A small camera drone needs its underside closed, and the same part must carry a tilting front camera. Datum: x from the centreline, y toward the tail, z up from the front legs' tips with the drone level as it flies, in mm. The rear feet end at z 4, so it stands tail down.
- Body above: underside z 10.1 behind y -17.6, z 19.5 from there forward to y -32.4, then rising to z 27.5 at y -35.6 to clear the camera. Its screw posts reach down to z 7.2 at (±10.5, -13) and z 6.4 at (±10.5, 9.5). Four 1.4 screws enter them from below, the front two through the video board.
- Video board: 26 x 27.5 x 0.8, y -25.5 to 2, underside z 6.4; it runs warm.
- Down camera: lens 6 across at (0, 7.5), front at z 4.1.
- Front camera: tilt axis along x at y -43, z 16.4. Its ends, at x ±12.6, have 4.25 bores with grooves for 4 x 1.5 O-rings at x ±10.4. It must stop level and 60° down. Level, two tabs 8.4 behind the axis have their undersides at z 19.5; the camera's back is 5 behind the axis.
- A 6 wide ribbon passes from camera to board.
- Stay 3 above the ground as the drone stands.
- 500,000 a year.

The cover is an ABS tub with 1.0 mm walls and its floor at z 4. I carry the front camera on the same moulding, with a fork that reaches forward from the chin. Its two 4 mm pins point inward into the camera's bores and through the O-rings, which give the friction. The mould's parting steps down to the pins' axis, so they need no slide.

Two fingers behind the camera do both stops. Their tops lie at z 19.5, where the tabs rest when it is level, and their front edges catch its back at 60°. A web ties each finger to its fork arm.

Inside, four bosses meet the body's screw posts, with the heads sunk from below. The front pair clamps the video board, and small rests support its ends at the same 6.4 mm. A ring seats the down camera. Five slots, 20 x 1.3 mm, let the board's heat out, and a notch in the chin passes the ribbon.

The cover misses its ground clearance. The drone stands on its front legs at y -61, z 0 and its rear feet at y 82.5, z 4, so under the cover's rear edge at y 14 the ground is at z 4 x 75 / 143.5 = 2.1. That leaves 1.9 mm of the 3. The down camera's lens is almost as low, so raising the cover's floor won't do: the rear feet must become 4 mm longer. They then end at z 0, the drone stands level and the cover is 4 mm clear.

CAD program (build123d, mm):

```python
"""Belly cover."""

import functools
import math
from build123d import *

WALL = 1.1  # body shells
THIN = 1.0  # arms and belly cover
DRAFT = 1.0
SMALL_CLEAR = 1.6
REAR_Z = 13.5
NECK_LOW = -2
SHELF = 1.3
LUG_FLOOR = REAR_Z + NECK_LOW - 0.1  # top of the body's shelf for the rear arms
KEEL = LUG_FLOOR - SHELF
TUNNEL_Y = -16.5
CHIN_Y, CHIN_Z = -32.4, 19.5
BELLY_LOW, BELLY_HALF_W, BELLY_Y, BELLY_EDGE_R = 4, 15, (-28, 14), 0.6
BELLY_VENT_Y, BELLY_VENT, BELLY_VENT_PITCH, BELLY_VENTS = -12, (20, 1.3), 2.8, 5
BELLY_POST_TOP, BELLY_POSTS = 6.4, ((10.5, -13), (10.5, 9.5))
DOWN_CAMERA_Y = 7.5
CAMERA_Y, CAMERA_Z, CAMERA_TILT = -43, 16.4, 60
CAMERA_HALF_W = 8.8
CAMERA_BACK = 5
BARREL_X = 12.6
FORK_D = 8.6
FORK_X = 16.4
FORK_PIN_D = 4
RING_X = 10.4
FINGER_X = (4, 8.4)
FINGER_Y = 7
RIBBON_W = 6  # the ribbons widen only at their ends
MODULE_BASE = 2.4
LENS_D = 6
MODULE_H = 5.2
VIDEO_RESTS = ((9, -23.5), (8, 0.5))
CUT = Mode.SUBTRACT


def tan(angle):
    return math.tan(math.radians(angle))


def rect(x0, y0, x1, y1):
    return [(x0, y0), (x1, y0), (x1, y1), (x0, y1)]


def both(half):
    """A closed outline from its +x half."""
    return [*half, *((-x, y) for x, y in reversed(half))]


def pair(*points):
    return [(side * x, *rest) for x, *rest in points for side in (1, -1)]


def flip(points, side):
    return [(side * x, y) for x, y in points]


def inset(points, by):
    """An outline moved inward, with mitred corners."""
    corners = [Vector(*p) for p in points]
    sense = math.copysign(1, sum(a.cross(b).Z for a, b in zip(corners, corners[1:] + corners[:1])))
    moved = []
    for a, b, c in zip(corners[-1:] + corners[:-1], corners, corners[1:] + corners[:1]):
        m, n = (Vector(-d.Y, d.X).normalized() * sense for d in (b - a, c - b))
        p = b + (m + n) * (by / (1 + m.dot(n)))
        moved.append((p.X, p.Y))
    return moved


def prism(points, root, tip, draft=DRAFT, plane=Plane.XY):
    """An outline at the level root, drawn out to the level tip and narrowing on the way."""
    ends = ((points, root), (inset(points, abs(tip - root) * tan(draft)), tip))
    return Solid.make_loft([plane * Wire.make_polygon([(x, y, z) for x, y in outline]) for outline, z in ends], ruled=True)


def across_x(profile, x0, x1):
    """A side profile (y, z) drawn across the body."""
    return prism(profile, x0, x1, 0, Plane.YZ)


def post(at, d, root, tip, draft=DRAFT):
    """A round boss or core pin, d across at the level root."""
    plane, height = Plane((at[0], at[1], root), z_dir=(0, 0, math.copysign(1, tip - root))), abs(tip - root)
    return Solid.make_cone(d / 2, d / 2 - height * tan(draft), height, plane) if draft else Solid.make_cylinder(d / 2, height, plane)


def turned(profile, at=(0, 0)):
    """A profile (r, z) revolved about an upright axis."""
    return Solid.revolve(Face(Wire.make_polygon([(at[0] + r, at[1], z) for r, z in profile])), 360, Axis((*at, 0), (0, 0, 1)))


def bore(at, d, mouth, end, lead=0.3):
    """A hole with a lead-in at its mouth."""
    way = math.copysign(1, end - mouth)
    return turned([(0, mouth - way * 0.1), (d / 2 + lead + 0.1, mouth - way * 0.1), (d / 2, mouth + way * lead), (d / 2, end), (0, end)], at)


def belly_body(wall):
    """The belly cover as one solid; with a wall, the room inside it."""
    ring = lambda half, front, rear, z: Wire.make_polygon([(x, y, z) for x, y in inset(both([(half - 2.5, front), (half, front + 2.5), (half, rear - 1.5), (half - 1.5, rear)]), wall)])
    low = ring(BELLY_HALF_W, BELLY_Y[0] - 0.28 * wall, BELLY_Y[1], BELLY_LOW + wall)
    tub = Solid.make_loft([low, ring(BELLY_HALF_W + 0.4, CHIN_Y - 0.28 * wall, BELLY_Y[1] + 0.4, CHIN_Z + wall)], ruled=True)
    return tub.fillet(BELLY_EDGE_R - 0.2 * wall, tub.edges().group_by(Axis.Z)[0])


def ribbon_notch():
    # The way into the belly for the front camera's ribbon
    return prism(rect(-RIBBON_W / 2 - 0.5, CHIN_Y - 1, RIBBON_W / 2 + 0.5, BELLY_Y[0]), CAMERA_Z - 2, CHIN_Z + 1, -2)


def over_belly():
    """All that lies above the belly cover's stepped rim."""
    return across_x([(60, KEEL), (TUNNEL_Y - WALL - 0.05, KEEL), (TUNNEL_Y - WALL - 0.35, CHIN_Z), (-90, CHIN_Z), (-90, 60), (60, 60)], -60, 60)


@functools.cache
def make_belly_cover():
    fork_in, finger_low = BARREL_X + 0.2, (CAMERA_BACK - FINGER_Y * math.cos(math.radians(CAMERA_TILT))) / math.sin(math.radians(CAMERA_TILT))
    with BuildPart() as belly:
        add(belly_body(0))
        for side in (1, -1):
            # The camera's fork: arm, knuckle, pivot pin, stop finger and the web that ties arm to finger
            add(prism(flip(rect(fork_in + 0.1, CAMERA_Y, fork_in + 2.35, BELLY_Y[0] + 0.5), side), CHIN_Z, CAMERA_Z - 4))
            axis = Plane((0, CAMERA_Y, CAMERA_Z), x_dir=(0, 1, 0), z_dir=(side, 0, 0))
            pin, tip = FORK_PIN_D / 2, RING_X - 1.6
            add(axis * turned([(0, tip), (pin - 0.3, tip), (pin, tip + 0.3), (pin, fork_in), (FORK_D / 2, fork_in + 0.2), (FORK_D / 2, FORK_X - 1.15),
                               (FORK_D / 2 - 0.7, FORK_X - 1.1), (FORK_D / 2 - 0.7, FORK_X - 0.6), (FORK_D / 2 - 1.1, FORK_X - 0.2), (0, FORK_X)]))
            finger = [(FINGER_Y, CHIN_Z - CAMERA_Z), (FINGER_Y, finger_low), (FINGER_Y + 1.2, finger_low - 0.4), (FINGER_Y + 5.5, -1.2), (FINGER_Y + 5.5, CHIN_Z - CAMERA_Z)]
            add(across_x([(CAMERA_Y + y, CAMERA_Z + z) for y, z in finger], side * FINGER_X[0], side * FINGER_X[1]))
            add(prism(flip([(fork_in + 1, CAMERA_Y + 4.8), (fork_in + 1, CHIN_Y + 3), (FINGER_X[1] - 0.1, CHIN_Y + 3), (FINGER_X[1] - 0.1, CAMERA_Y + FINGER_Y + 0.8), (CAMERA_HALF_W + 0.3, CAMERA_Y + FINGER_Y + 0.8), (fork_in - 2.5, CAMERA_Y + 4.8)], side), CHIN_Z, CHIN_Z - 1.6, 0))
        add([belly_body(THIN), over_belly(), ribbon_notch()], mode=CUT)
        # Corner gussets, rests for the video board, screw posts, the down camera's seat and the vents
        for side in (1, -1):
            add(prism(flip([(BELLY_HALF_W, CHIN_Y), (BELLY_HALF_W, BELLY_Y[0] + 1), (BELLY_HALF_W - 2, BELLY_Y[0] + 1), (BELLY_HALF_W - 4.4, CHIN_Y)], side), CHIN_Z, BELLY_LOW, 0) & belly_body(THIN / 2))
        add([post(at, 1.6, BELLY_LOW + 0.5, BELLY_POST_TOP) for at in pair(*VIDEO_RESTS)])
        for at in pair(*BELLY_POSTS):
            add(post(at, 5.2, BELLY_LOW + 0.5, BELLY_POST_TOP))
            add([post(at, 3.1, BELLY_LOW - 1, BELLY_POST_TOP - THIN), post(at, SMALL_CLEAR, BELLY_LOW, BELLY_POST_TOP + 1, 0)], mode=CUT)
        with BuildSketch(Plane.XY.offset(BELLY_LOW + THIN)):
            with Locations((0, DOWN_CAMERA_Y)):
                Circle(LENS_D / 2 + 1.1)
        extrude(amount=MODULE_H - MODULE_BASE - THIN + 0.1)
        add(bore((0, DOWN_CAMERA_Y), LENS_D + 0.2, BELLY_LOW + MODULE_H - MODULE_BASE + 0.1, BELLY_LOW - 1), mode=CUT)
        with BuildSketch(Plane.XY.offset(BELLY_LOW)):
            with Locations((0, BELLY_VENT_Y)):
                with GridLocations(BELLY_VENT_PITCH, 0, BELLY_VENTS, 1):
                    SlotOverall(*BELLY_VENT, rotation=90)
        extrude(amount=THIN, mode=CUT)
    return belly.part


result = make_belly_cover()
```
